Power electronics weighing 1 kg need a shelf in the nose of a pallet vehicle. Coordinates are from the vehicle's centre; y is negative forwards.

- Support: two steel ribs, 20 wide, at x = ±145, with M6 threads at y = -236, -350 and -390.
- Units, held by M4 screws from above (centre; screw pitch): converter (-80, -257; 98 x 0), contactor (75, -370; 58 x 36), fuse holder (-85, -370; 76 x 36), precharge module (85, -258; 0 x 50). The underside can't be reached once fitted.
- A pivot block passes up through the shelf: x = ±30, y = -373 to -293.
- A rocking beam passes through too: y = -332 to -312, within x = ±108 at full swing.
- At the end of its swing the beam presses a 30 mm rubber disc onto the shelf at x = ±145, y = -322.
- Room: x = ±180, y = -404 to -220.
- 300 a year.

The units weigh little and the ribs are 290 apart, so a flat 3 mm sheet is enough. In 5052 aluminium it is light and needs no coating. It measures 344 x 178 and is laser-cut without a bend.

One cross-shaped window lets block and beam through, with 4 mm round the block and along the beam's faces. Its arms reach to x = ±118, 10 mm past the beam's swing. A 25 mm strip stays in front of the block's opening, and 65 mm behind it.

The rubber discs stand right over the ribs. The beam's force squeezes the sheet against steel there and doesn't bend it.

Since nobody can hold a nut from below, twelve 5.4 mm holes take M4 clinch nuts, pressed in before fitting. Six 6.6 mm holes match the ribs' threads.

The part in FreeCAD (millimetres):

```python
"""Lower tray."""

import FreeCAD as App
import Part
from FreeCAD import Vector

PIVOT_X = 310
LONG_RIB_X = 145
CROSS_RIB_WIDTH = 60
OUTER_RIB_WIDTH = CROSS_RIB_WIDTH
ROCKER_X = 286
ROCKER_THICK = 15
BLOCK_LENGTH = 80
BUSH_FLANGE_THICK = 10
BEAM_Y = -322
BEAM_THICK = 20
BEAM_FACE = BEAM_Y - BEAM_THICK / 2
BEAM_BLOCK_Y = BEAM_FACE - BUSH_FLANGE_THICK + PIVOT_X - ROCKER_X - ROCKER_THICK
BEAM_SLOT_HALF, BEAM_GAP = 118, 4  # the block and the beam's belly pass through the lower tray
SHEET = 3
LOWER_TRAY_Y = (-402, -224)
LOWER_TRAY_HALF = 172
PILLAR_Y, LOWER_TRAY_BOLT_Y = (-236, -350), -390
CLINCH = {4: (5.4, 7.9)}
POWER_Y = -370
UNITS = {  # x, y, screw pitch in x and y
    "Converter": (-80, -257, 98, 0), "Contactor": (75, POWER_Y, 58, 36), "Fuse holder": (-85, POWER_Y, 76, 36), "Precharge module": (85, -258, 0, 50),
    "Wireless client": (85, -254, 84, 0), "Speaker": (85, -326, 46, 46), "Computer": (225, -117, 56, 116), "Safety relay": (-225, -117, 56, 116)}
LOWER_UNITS = list(UNITS)[:4]
CLEAR = {3: 3.4, 4: 4.5, 5: 5.5, 6: 6.6, 8: 9, 10: 11}
SIDES = (-1, 1)


def grid_of(pitch, at=(0, 0)):
    return sorted({(at[0] + i * pitch[0] / 2, at[1] + j * pitch[1] / 2) for i in SIDES for j in SIDES})


def holes(points, d, z0, z1):
    return [Part.makeCylinder(d / 2, z1 - z0, Vector(x, y, z0)) for x, y in points]


def block(x0, x1, y0, y1):
    return Part.makeBox(x1 - x0, y1 - y0, SHEET, Vector(x0, y0, 0))


def round_corners(shape, radius):
    """Fillet the upright edges of a sheet."""
    return shape.makeFillet(radius, [e for e in shape.Edges if e.BoundBox.ZLength > SHEET / 2])


def unit_bolts(*names):
    return [at for name in names for at in grid_of(UNITS[name][2:], UNITS[name][:2])]


PILLARS = [(s * LONG_RIB_X, y) for s in SIDES for y in PILLAR_Y]
LOWER_TRAY_BOLTS = grid_of((2 * LONG_RIB_X, 0), (0, LOWER_TRAY_BOLT_Y))

tray = round_corners(block(-LOWER_TRAY_HALF, LOWER_TRAY_HALF, *LOWER_TRAY_Y), 10)

slot_half_y = BEAM_THICK / 2 + BEAM_GAP
block_half_x = OUTER_RIB_WIDTH / 2 + BEAM_GAP
block_half_y = BLOCK_LENGTH / 2 + BEAM_GAP
window = block(-BEAM_SLOT_HALF, BEAM_SLOT_HALF, BEAM_Y - slot_half_y, BEAM_Y + slot_half_y)
window = window.fuse(block(-block_half_x, block_half_x, BEAM_BLOCK_Y - block_half_y, BEAM_BLOCK_Y + block_half_y))
window = round_corners(window.removeSplitter(), BEAM_GAP)

cutters = holes(PILLARS + LOWER_TRAY_BOLTS, CLEAR[6], 0, SHEET)
cutters += holes(unit_bolts(*LOWER_UNITS), CLINCH[4][0], 0, SHEET)

result = tray.cut(cutters).cut(window)
Part.show(result)
```
